Air pads carry the moving parts of a measuring machine. Each pad rocks on a 12 mm steel ball, and behind the ball an adjuster sets the pad's height and takes its load.

Needed: 400 a year, one design for ten places in each machine.

- Ball: its centre lies 22.5 mm above the track. The adjuster must centre it and let it roll.
- Carriers: aluminium, threaded M16 × 1 square to the track. Their outer faces, where the lock nut sits, are 44 to 61 mm above the track.
- Lock nut: M16 × 1, 8 mm high. The adjuster must be held still from outside while the nut is tightened.
- Load: up to 1850 N along the axis.
- Height to be set within 0.01 mm.

With a 1 mm pitch, 0.01 mm is 3.6° of turn, which a fitter can feel with a screwdriver. So the part is a plain threaded bar with a seat at one end and a slot at the other.

The seat is a 90° cone, 12 mm wide at its mouth. It centres the ball and touches it on a circle of 8.5 mm. At 1850 N the cone presses with 1850 / sin 45° = 2620 N round 26.7 mm, about 98 N/mm, so I use 42CrMo4. A 3.2 mm relief at the bottom gives the grinding wheel somewhere to run out.

The cone's rim comes to lie 25 mm above the track. The farthest nut ends at 69 mm, so 50 mm of length leaves 6 mm outside it, enough for the 2.5 mm slot. At the nearer carriers more stands out, which does no harm and saves a second length. Both ends are chamfered 0.8 mm to start the thread.

CAD program (FreeCAD, mm):

```python
"""Large adjuster. z = 0 is the cone's rim, 25 mm above the track, and z points away from the track."""

import math
import FreeCAD as App
import Part
from FreeCAD import Vector

LARGE = dict(ball=12, thread=16, screw=50)
ADJUSTER_CHAMFER = 0.8
DRIVER_SLOT = 2.5
SEAT_RELIEF = 3.2


def turned(*corners):
    """Revolves corners (radius, z) about z."""
    points = [Vector(x, 0, z) for x, z in corners]
    face = Part.Face(Part.makePolygon(points + points[:1]))
    return face.revolve(Vector(0, 0, 0), Vector(0, 0, 1), 360)


pad = LARGE

r, length, c, seat = pad["thread"] / 2, pad["screw"], ADJUSTER_CHAMFER, pad["ball"] / 2
relief = SEAT_RELIEF / 2
cone = [(0, seat), (relief, seat - relief * math.tan(math.radians(20))), (relief, seat - relief), (seat, 0)]  # the grinding wheel runs out in the relief
screw = turned(*cone, (r - c, 0), (r, c), (r, length - c), (r - c, length), (0, length))
slot = Part.makeBox(2 * r + 2, DRIVER_SLOT, DRIVER_SLOT + 1, Vector(-r - 1, -DRIVER_SLOT / 2, length - DRIVER_SLOT))

result = screw.cut(slot)
Part.show(result)
```
